At the waist of a serving robot the skirt ends 830 mm above the floor and the separately hung torso begins at 832. Soup that runs down the torso must not get through this gap to the electronics below, and the skirt's two 3 mm ABS halves need tying together at their top. One part should do both, 60 times a year. From the drive axle, the skirt's outside at its top reaches 112 mm to each side, 144 forward and 96 back, with side seams 15 mm behind the axle. The torso's inside, just above, reaches 109, 141 and 91 mm. Joining strips behind the seams end at 814 mm. The torso must not rest on the part.

The ring has two bands. The lower one, from 816 to 830 mm, lies 0.2 mm behind the skirt's wall and is bonded to both halves. The upper one runs from 825 to 848 mm, so it stands 16 mm up inside the torso, and a spill running down the torso's outside meets a wall at the gap.

The upper band is set in by a further 1.5 mm to stay clear of the torso. Both bands are 3 mm thick and overlap over 5 mm of height, which joins them firmly.

The outline is a free curve with different fullness in front and behind. Printing follows it without a tool, and ABS bonds to the ABS skirt. Behind each side seam the face steps back in a narrow groove, so that glue isn't pressed out through the joint. Left empty, each groove is also a drain: 2 mm wide and 1.2 mm deep behind the skirt's wall, it is open from the gap at 830 mm down to 816, and soup that gathers against the upper band can run through it to the electronics. So the top 5 mm of both grooves is filled from above with a thick ABS adhesive that doesn't run, flush with the skirt's top edge. This is done once the glue between ring and skirt has set, so that the grooves are free while the halves are pressed on, and before the torso covers them.

CAD program (build123d, mm):

```python
"""Waist ring."""

import math
from functools import cache
from build123d import *

WALL = 3
BOND = 0.2
DRAFT = 1.4  # degrees, of each half shell from its parting
PARTING = 15
SIDES = (1, -1)  # back, front
SKIRT = [
    (130, 236, -260, 254, 2, 2, 0),
    (175, 234, -258, 252, 2, 2, 0),
    (275, 225, -250, 241, 2.05, 2, 0),
    (405, 210, -246, 226, 2.15, 2.05, 0),
    (535, 194, -237, 210, 2.25, 2.1, 0),
    (660, 170, -217, 190, 2.35, 2.15, 0),
    (730, 147, -196, 171, 2.4, 2.2, 0),
    (790, 122, -166, 132, 2.6, 2.3, 0),
    (830, 112, -144, 96, 2.8, 2.4, 0),
    (855, 109, -134, 80, 2.8, 2.4, 0)]
TORSO = [
    (808, 113, -145, 94, 2.8, 2.4, 0),
    (875, 111, -143, 94, 2.9, 2.4, 0),
    (915, 114, -147, 99, 2.9, 2.5, 0),
    (950, 120, -154, 108, 2.9, 2.8, 0),
    (985, 127, -166, 114, 2.9, 2.8, 2),
    (1025, 135, -189, 117, 2.9, 2.8, 7),
    (1062, 141, -200, 117, 2.9, 2.8, 10),
    (1102, 143, -189, 116, 2.9, 2.8, 7),
    (1140, 142, -155, 111, 2.8, 2.8, 1),
    (1172, 136, -112, 102, 2.7, 2.7, 0),
    (1188, 116, -83, 89, 2.5, 2.5, 0),
    (1197, 76, -58, 71, 2.3, 2.3, 0),
    (1205, 51, -41, 59, 2.3, 2.1, 0),
    (1226, 42, -30, 52, 2.3, 2, 0)]
CLEFT_W = 32
WAIST_Z = 830
STRIP_T = 3
SPINE = 4
WAIST_RING_Z, UPSTAND_Z, UPSTAND_IN = (816, WAIST_Z), (825, 848), 1.5  # a ring ties the skirt's top, and rises inside the torso to keep spills out
FAR = 2000


def slab(x=(-FAR, FAR), y=(-FAR, FAR), z=(-FAR, FAR)):
    """All that lies between these bounds."""
    return Solid.make_box(*(abs(b - a) for a, b in (x, y, z)), Plane((min(x), min(y), min(z))))


def smooth(rows, count):
    """Rows at even steps, on curves that pass through the given ones and never overshoot them."""
    steps = [math.hypot(b[0] - a[0], max(abs(v - u) for u, v in zip(a[1:4], b[1:4]))) for a, b in zip(rows, rows[1:])]
    rates = [[(v - u) / h for u, v in zip(a, b)] for a, b, h in zip(rows, rows[1:], steps)]
    slopes = [rates[0], *([2 * p * q / (p + q) if p * q > 0 else 0 for p, q in zip(a, b)] for a, b in zip(rates, rates[1:])), rates[-1]]
    out = []
    for i in range(count):
        s, k = i * sum(steps) / (count - 1), 0
        while k < len(steps) - 1 and s > steps[k]:
            s, k = s - steps[k], k + 1
        t, h = s / steps[k], steps[k]
        out.append([(1 + 2 * t) * (1 - t) ** 2 * a + t * (1 - t) ** 2 * h * p + t * t * (3 - 2 * t) * b + t * t * (t - 1) * h * q
                    for a, b, p, q in zip(rows[k], rows[k + 1], slopes[k], slopes[k + 1])])
    return out


def rim(row, lean, side, spans=16):
    """Points along the front (side -1) or back (1) half of a row's outline."""
    z, half, front, back, n_front, n_back, cleft = row
    n, depth = (n_back, back - PARTING) if side > 0 else (n_front, PARTING - front)
    points = []
    for k in range(spans + 1):
        c, s = math.cos(k * math.pi / spans), math.sin(k * math.pi / spans) * (0 < k < spans)
        r = (abs(c) ** n + s**n) ** (-1 / n)
        x = side * (half - lean * depth * r * s) * r * c
        points.append(Vector(x, PARTING + side * depth * r * s + (side < 0) * s * cleft * math.exp(-((x / CLEFT_W) ** 2)), z))
    return points, depth * math.pi / spans


def sections(rows, count=26):
    """Each section's row with the lean of its flanks, which gives the draft."""
    rows = smooth(rows, count)
    near = [(rows[max(k - 1, 0)], rows[min(k + 1, count - 1)]) for k in range(count)]
    return [(row, math.tan(math.radians(DRAFT)) * min(math.hypot(1, (b[1] - a[1]) / (b[0] - a[0])), 4)) for row, (a, b) in zip(rows, near)]


@cache
def hull(name, side, by=0, past=0):
    """The front (side -1) or back (1) half of the skirt's or torso's body, grown by a wall, and run on past the parting."""
    rims = [(*rim(row, lean, side), lean) for row, lean in sections({"skirt": SKIRT, "torso": TORSO}[name])]
    wires = []
    for k, (points, step, lean) in enumerate(rims):
        below, above, last = rims[max(k - 1, 0)][0], rims[min(k + 1, len(rims) - 1)][0], len(points) - 1
        start, end = Vector(-side * lean, side, 0), Vector(-side * lean, -side, 0)
        grown = []
        for i, p in enumerate(points):
            along = start if i == 0 else end if i == last else points[i + 1] - points[i - 1]
            normal = along.cross(above[i] - below[i]).normalized()
            out = Vector(normal.X, normal.Y * (0 < i < last), normal.Z * (0 < k < len(rims) - 1))
            grown.append(p + out * (by / out.dot(normal)))
        curve = Edge.make_spline(grown, [start * step, end * step], parameters=list(range(last + 1)), scale=False)
        corners = [grown[-1], grown[-1] + end * past, grown[0] - start * past, grown[0]] if past else [grown[-1], grown[0]]
        wires.append(Wire([curve, *(Edge.make_line(a, b) for a, b in zip(corners, corners[1:]))]))
    return Solid.make_loft(wires)


def lining(side, outside, thickness, within):
    """A wall that follows one half of the skirt's body, within a box."""
    return (hull("skirt", side, outside, 2 * SPINE) & within) - hull("skirt", side, outside - thickness, 2 * SPINE)


def backing(within, deeper=0, spine=STRIP_T):
    """A wall behind both halves of the skirt. Behind the seam it steps back as a spine, which leaves a groove for the glue."""
    face = -WALL - BOND - deeper
    halves = [lining(side, face, STRIP_T, within & slab(y=(PARTING + side, side * FAR))) for side in SIDES]
    return [*halves, lining(-1, face - 1, spine, within & slab(y=(PARTING - SPINE, PARTING + SPINE)))]


with BuildPart() as waist:
    add(backing(slab(z=WAIST_RING_Z)))  # once the skirt is bonded on, the top 5 of both grooves is filled with adhesive against spills
    add(backing(slab(z=UPSTAND_Z), UPSTAND_IN))

result = waist.part
```
